Close the lower end of a 7 bar air cylinder in a gripper housing. The closure is also the piston's rest position, so its inner face sets the stroke.

All heights are from the housing's mounting face:
- a DIN 472 21 x 1 retaining ring occupies 1.5 to 2.5 mm and carries the closure;
- the seat is 21 mm across and cylindrical from 3.6 to 5.85 mm, then narrows at 45° to 20.6 mm;
- the piston's foot, 10 mm across, must come to rest at 6 mm;
- an air passage opens into the side from 6.1 mm upward and must stay free;
- the seal is a 19 x 1.2 O-ring.

A robot's spigot fills the space below 1.3 mm. The closure goes in from below by hand and must come out again for service. 2,000 a year.

This is a disc turned from 6061-T6 bar and anodised, with a tapped hole to pull it out by. It is faced to 3.5 mm, the distance from the retaining ring to the piston's rest, so that one dimension sets the stroke.

The pressure pushes it onto the ring with 0.7 MPa × 346 mm² = 242 N. Treated as a solid plate held at its rim, it bends to 1.24 × 0.7 × (10/3.5)² = 7 MPa, so the thickness is ample.

The diameter is 20.94 mm, a hand fit with 0.06 mm of play. The O-ring groove has a 19.1 mm root, which leaves the 1.2 mm cord 0.95 mm of room: a 21% squeeze, suitable for a seal that does not slide. The groove is 1.6 mm wide and centred 2 mm above the outer face, which puts the whole seal in the cylindrical part of the seat. A 0.3 mm chamfer on the inner rim faces the seat's cone.

A plain disc would give no hold for taking it out: with the ring removed it still sits 2.5 mm deep, gripped by its seal, with only 0.03 mm of gap round it. So it has a blind M3 hole in the middle of its outer face, and a screw pulls it. The hole is drilled 2.5 mm deep with a flat bottom, and the tap's tip stops at 2.2 mm. That gives 1.25 mm of full thread, which holds about π × 3 × 1.25 / 2 × 140 MPa = 820 N; the seal resists with some tens of newtons.

The hole leaves 1 mm of metal to hold the air. Even a disc of that thickness throughout would bend to only 1.24 × 0.7 × (10/1)² = 87 MPa, and the alloy yields at 240 MPa or more.

The part in FreeCAD (millimetres):

```python
"""Cap. z = 0 is its outer face, 2.5 mm above the housing's mounting face; z points into the cylinder."""

import FreeCAD as App
import Part
from FreeCAD import Vector

RUN = 0.06  # play of a round fit, before anodising
EDGE = 0.2
LEAD_IN = 0.3
RECESS_D = 21
CAP_H = 3.5
CAP_D = RECESS_D - RUN
CAP_GROOVE = (19.1, 1.6)
CAP_SEAL_Z = 2  # above the cap's outer face
PULLER_THREAD, PULLER_THREAD_DEPTH = 3, 2.2  # for a screw that pulls the cap out; the depth is that of the tap's tip
PULLER_DRILL, PULLER_DRILL_DEPTH = 2.5, 2.5  # flat bottom, which leaves 1 mm to hold the air

cap = Part.makeCylinder(CAP_D / 2, CAP_H)
cap = cap.makeChamfer(LEAD_IN, [e for e in cap.Edges if e.CenterOfMass.z > CAP_H - 0.01])
cap = cap.makeChamfer(EDGE / 2, [e for e in cap.Edges if e.CenterOfMass.z < 0.01])

groove_base = Vector(0, 0, CAP_SEAL_Z - CAP_GROOVE[1] / 2)
groove = Part.makeCylinder(CAP_D, CAP_GROOVE[1], groove_base).cut(
    Part.makeCylinder(CAP_GROOVE[0] / 2, CAP_GROOVE[1], groove_base)
)
cap = cap.cut(groove)

# Blind hole in the outer face, to pull the cap out by
cap = cap.cut(Part.makeCylinder(PULLER_THREAD / 2, PULLER_THREAD_DEPTH))
cap = cap.cut(Part.makeCone(PULLER_THREAD / 2 + EDGE, PULLER_THREAD / 2, EDGE))
cap = cap.cut(Part.makeCylinder(PULLER_DRILL / 2, PULLER_DRILL_DEPTH))

result = cap.removeSplitter()
Part.show(result)
```
